This pin is the pivot between a robot's forearm and its wrist. All distances count from the forearm's middle plane. Two taper roller bearings of 50 mm bore sit in the forearm, the outer ends of their inner rings at 66 mm on each side. A spacer fills the room between these rings; its bore is widened for grease over 16 mm at each end. The wrist's fork has a prong from 85 to 119 mm on each side, bored 60 mm; the far one holds a bush of 50 mm bore that reaches from the far bearing's inner ring to 0.5 mm beyond the prong, and the near one has four M6 threads on a 78 mm circle. The pin must slide in by hand from the near side, where a rod sweeps past at 130 mm, and clamp the bearings with an M45 × 1.5 nut at the far end. One bearing may press on it with 17 kN. Grease enters from the far end and must come out 38 mm from the middle, on that side. 300 pins a year are needed.

Sliding in from one side means that the diameters can only fall towards the far end. I turn the pin from tempered 42CrMo4 in that order: a 96 mm head, 60 mm through the near prong, 50 mm through bearings and far bush, then the thread behind a relief groove. Both fitted diameters are 0.02 mm under size.

The step from 60 to 50 mm stands at 66 mm, where it meets the near bearing's ring. The nut pulls the whole stack against it.

Bending is modest. 17 kN over the 46 mm from the middle of the bearing's ring to mid-prong makes 782 N m, and even on the 50 mm diameter that is 64 MPa.

The head is only 6 mm thick, with four countersunk M6 screws that keep the pin from turning. It ends at 125 mm, 5 mm short of the passing rod. A 9 mm bore from the threaded end feeds a 5 mm cross hole for the grease.

The part in build123d (millimetres):

```python
"""Wrist pin."""

import math
from collections import namedtuple
from build123d import *

DRAFT = 1.5
SLIP = 0.02
PITCH = {3: 0.5, 4: 0.7, 5: 0.8, 6: 1, 8: 1.25, 10: 1.5, 12: 1.75, 16: 2, 20: 2.5, 24: 3}
CLEAR = {3: 3.4, 4: 4.5, 5: 5.5, 6: 6.6, 8: 9, 10: 11, 12: 13.5, 16: 17.5, 20: 22, 24: 25}
COUNTERSINK = {6: 13.7, 12: 27, 20: 40.5}
UP, DOWN = (0, 0, 1), (0, 0, -1)
PIN_D = 50
COLLAR_D = 60
PIN_HEAD, PIN_HEAD_THICK, PIN_PCD = 96, 6, 78
Taper = namedtuple("Taper", "bore outside wide cone")
SMALL_TAPER = Taper(50, 90, 21.75, 20)
NOSE_BEARING = 66
WRIST_FACE = 119


def polar(r, angle):
    return r * math.cos(math.radians(angle)), r * math.sin(math.radians(angle))


def circle_of(pcd, count, start=0, about=(0, 0)):
    return [(about[0] + x, about[1] + y) for x, y in (polar(pcd / 2, start + 360 * k / count) for k in range(count))]


AXIS = [(0, 0)]
SLOPE = math.tan(math.radians(DRAFT))


def boss(d, root, tip, at=(0, 0), edge=0, slope=SLOPE):
    """A drafted round, d across at its tip."""
    way = Plane((*at, root), z_dir=UP if tip > root else DOWN)
    high = abs(tip - root)
    solid = Solid.make_cone(d / 2 + slope * high, d / 2, high, way) if slope else Solid.make_cylinder(d / 2, high, way)
    return solid.fillet(edge, solid.faces().sort_by(Axis.Z)[-1 if tip > root else 0].edges()) if edge else solid


def rod(d, z0, z1, at=(0, 0)):
    return boss(d, z0, z1, at, slope=0)


def block(x0, x1, y0, y1, z0, z1):
    return Solid.make_box(x1 - x0, y1 - y0, z1 - z0, Plane((x0, y0, z0)))


def remove(*solids):
    add(list(solids), mode=Mode.SUBTRACT)


Cut = namedtuple("Cut", "kind at along d depth more")


def cuts(kind, spots, z, way, d, depth, more=0, on=Plane.XY):
    return [Cut(kind, on.from_local_coords((x, y, z)), on.z_dir * way, d, depth, more) for x, y in spots]


def drilled(spots, z, way, d, depth, on=Plane.XY):
    return cuts("drill", spots, z, way, d, depth, 0, on)


def tapped(spots, z, way, d, depth, pitch=0, on=Plane.XY):
    return cuts("tap", spots, z, way, d, depth, pitch or PITCH[d], on)


def countersunk(spots, z, way, screw, depth, on=Plane.XY):
    """For an ISO 10642 head."""
    return drilled(spots, z, way, CLEAR[screw], depth, on) + cuts("countersink", spots, z, way, COUNTERSINK[screw], 0, 0, on)


def radial(r, angle, z):
    """A place on a round face: Z points outward and Y along the round's axis."""
    return Plane((*polar(r, angle), z), x_dir=(*polar(1, angle + 90), 0), z_dir=(*polar(1, angle), 0))


def grease_way(on, depth):
    return tapped(AXIS, 0, -1, 10, 8, 1, on) + drilled(AXIS, 0, -1, 9, depth, on)


def pin_spots(pivots):
    return [at for pivot in pivots for at in circle_of(PIN_PCD, 4, 45, pivot)]


def pilot(c):
    """Diameter and depth of the drill that goes before a tap or a reamer."""
    if c.kind == "tap":
        return round(c.d - c.more + 0.01, 1), c.depth + 3 * c.more
    if c.kind == "ream":
        return (c.d - 0.1, c.depth + 2) if c.d <= 13 else (c.d - 0.5, c.depth)
    return c.d, c.depth


LEAD = 0.8


def machine(features):
    for c in features:
        r, (d, deep) = c.d / 2, pilot(c)
        if c.kind == "flat":
            yield Plane(c.at, x_dir=c.more, z_dir=c.along) * block(-c.more.length / 2, c.more.length / 2, -r, r, 0, c.depth)
            continue
        if c.kind == "neck":
            yield Plane(c.at, z_dir=c.along) * (rod(c.more, 0, c.depth) - rod(c.d, 0, c.depth))
            continue
        if c.kind == "bore":
            shape = [(r + LEAD, 0), (r, LEAD), (r, c.depth), (0, c.depth)]
        elif c.kind == "spigot":
            shape = [(r - LEAD, 0), (r, LEAD), (r, c.depth), (c.more / 2, c.depth), (c.more / 2, -1), (0, -1)]
        elif c.kind == "countersink":
            shape = [(r, 0), (0, r)]
        elif c.kind in ("face", "sink", "groove"):
            shape = [(r, 0), (r, c.depth), (0, c.depth)]
        else:
            shape = [(r, 0), *([(r, c.depth), (d / 2, c.depth)] if d < c.d else []), (d / 2, deep), (0, deep + 0.3 * d)]
        tool = Solid.revolve(Face(Wire.make_polygon([(x, 0, z) for x, z in [(0, 0), *shape]])), 360, Axis.Z)
        yield Plane(c.at, z_dir=c.along) * tool


def cut(features):
    remove(*machine(features))


Turned = namedtuple("Turned", "z0 outer inner lead ramp", defaults=((), 0.5, 0))  # ramp: the length of a lead-in for an O-ring, in the bore at z0
RAMP_ANGLE = 20  # ISO 3601-2


def contour(piece, inside=False):
    """Radius and height along the outside or the bore, with a chamfer on each outer corner."""
    steps = (piece.inner or [(0, piece.outer[-1][1])]) if inside else piece.outer
    way, z, points = -1 if inside else 1, piece.z0, []
    for k, (d, end) in enumerate(steps):
        for j, at, into in ((k - 1, z, 1), (k + 1, end, -1)):
            proud = way * (d - steps[j][0]) / 2 if 0 <= j < len(steps) else math.inf
            c = min(piece.lead, proud) if d and proud > 0 else 0
            points += [(d / 2 - way * c, at), (d / 2, at + into * c)][::into]
        z = end
    if inside and piece.ramp:
        r = steps[0][0] / 2
        points[:2] = (r + piece.ramp * math.tan(math.radians(RAMP_ANGLE)), piece.z0), (r, piece.z0 + piece.ramp)
    return [p for k, p in enumerate(points) if k == 0 or math.dist(p, points[k - 1]) > 1e-6]


def spin(points, mode=Mode.ADD):
    revolve(Face(Wire.make_polygon([(r, 0, z) for r, z in points])), Axis.Z, mode=mode)


def turn(piece):
    spin(contour(piece) + contour(piece, True)[::-1])


NUT_THREAD = (45, 1.5)
RELIEF = NUT_THREAD[0] - 2.4
NOSE_SPACE = NOSE_BEARING - SMALL_TAPER.cone
GREASE_ROOM = 16  # at each end of a spacer's bore


def fork_pin(face, shoulder):
    """It slides into the near prong, to which its head is screwed; a bush in the far prong and a lock nut clamp the bearings."""
    return Turned(-face - 12, [(NUT_THREAD[0], -face - 1), (RELIEF, 3 - face), (PIN_D - SLIP, shoulder), (COLLAR_D - SLIP, face), (PIN_HEAD, face + PIN_HEAD_THICK)], lead=1)


def head_holes(face):
    return countersunk(pin_spots(AXIS), face + PIN_HEAD_THICK, -1, 6, PIN_HEAD_THICK + 1)


WRIST_PIN = fork_pin(WRIST_FACE, NOSE_BEARING)
WRIST_NIPPLE = Plane((0, 0, WRIST_PIN.z0), z_dir=DOWN)
WRIST_PIN_HOLES = head_holes(WRIST_FACE) + grease_way(WRIST_NIPPLE, 11 - NOSE_SPACE - WRIST_PIN.z0) + drilled(AXIS, 0, -1, 5, 24, radial(PIN_D / 2, 90, GREASE_ROOM / 2 - NOSE_SPACE))
piece = WRIST_PIN
features = WRIST_PIN_HOLES

with BuildPart() as part:
    turn(piece)
    if features:
        cut(features)

result = part.part
```
